- A quarter-turn latch shuts the door of an electrical cabinet on a foam seal. This part on the latch's end must draw the door in and hold it.
- Datum: the latch's axis and the door's outer face.
- The latch ends in an 8 mm square, 10.1 to 13.2 mm behind the face, with an M5 thread in its end. It shuts clockwise, seen from outside.
- It catches behind the cabinet's folded lip, whose inner face lies 21.9 mm behind the datum. The lip's edge is 40 mm from the axis, the cabinet's wall 78 mm.
- The foam is 6 mm thick and must end up at 4 mm, so the door starts at least 2 mm out.
- The seal pushes back with about 50 N at the latch.
- Dry, inside the cabinet; 300 a year.

The latch's square ends well in front of the lip's inner face. The strip is therefore cranked back by 11.8 mm, and its front face then lies exactly against the lip. The crank is finished 33 mm from the axis, 7 mm before the lip's edge, and the tongue reaches 56 mm.

Drawing the door in needs a ramp. A tab 18 mm wide stands out from one side of the tip. Its last 14 mm lean back by 15 degrees, which gives 3.7 mm of draw for the 2 mm that the foam must yield. Its far corner stays 66 mm from the axis, clear of the wall.

The part is laser cut from 3 mm DC01, folded and zinc plated. At the 8.2 mm square hole 11.8 mm of width remain, and with the latch shut 50 N at 36 mm give about 100 N/mm². As it turns in, the lip bears on the tip's end, 52 mm from the hole's edge, and the bending stress rises to about 143 N/mm². The softest DC01 starts to yield at 140 N/mm², but a flat section bends through only at 1.5 times that, 210 N/mm², so the tongue holds.

The part in CadQuery (millimetres):

```python
"""Cabinet tongue. Origin: on the latch's axis, 10.14 mm behind the door's outer face; z points out of the door, y to the lip, x to the side that leads as the latch shuts."""

from math import radians, tan
import cadquery as cq

T = 1.9
THICK = 3.04
REAR_Y = 1310
CABINET_DOOR_Y = REAR_Y + 20
KEEPER, LATCH_PLAY = 7.94, 0.3
TONGUE_DEPTH = T + KEEPER + LATCH_PLAY  # from the door's outer face to the tongue's front face at the square


def beside(path, distance):
    """The path moved to its right, with mitred corners."""
    normals = [cq.Vector(b[1] - a[1], a[0] - b[0]).normalized() for a, b in zip(path, path[1:])]
    shifts = [(m + n) * (distance / (1 + m.dot(n))) for m, n in zip([normals[0], *normals], [*normals, normals[-1]])]
    return [(p[0] + s.x, p[1] + s.y) for p, s in zip(path, shifts)]


def folded(workplane, width, path, thickness):
    """Sheet folded along a path on the workplane; the metal lies to the right of the path."""
    far = beside(path, thickness)
    sheet = workplane.polyline(path + far[::-1]).close().extrude(width)
    for i in range(1, len(path) - 1):
        a, b, c = path[i - 1 : i + 2]
        right = (b[0] - a[0]) * (c[1] - b[1]) < (b[1] - a[1]) * (c[0] - b[0])
        inner, outer = (far[i], path[i]) if right else (path[i], far[i])
        for corner, radius in ((inner, thickness), (outer, 2 * thickness)):
            middle = workplane.plane.toWorldCoords((*corner, width / 2))
            sheet = sheet.edges(cq.selectors.NearestToPointSelector(middle.toTuple())).fillet(radius)
    return sheet


crank = CABINET_DOOR_Y - REAR_Y + T - TONGUE_DEPTH

tongue = folded(
    cq.Workplane("YZ", origin=(-10, 0, 0)),
    20,
    [(-12, 0), (16, 0), (32, -crank), (56, -crank)],
    THICK,
)
ramp = folded(
    cq.Workplane("XZ", origin=(0, 56, 0)),
    18,
    [(0, -crank), (20, -crank), (34, -crank - 14 * tan(radians(15)))],
    THICK,
)  # its ramp draws the door onto the seal
square_hole = cq.Workplane("XY").rect(8.2, 8.2).extrude(-THICK)

result = tongue.union(ramp).cut(square_hole)
```
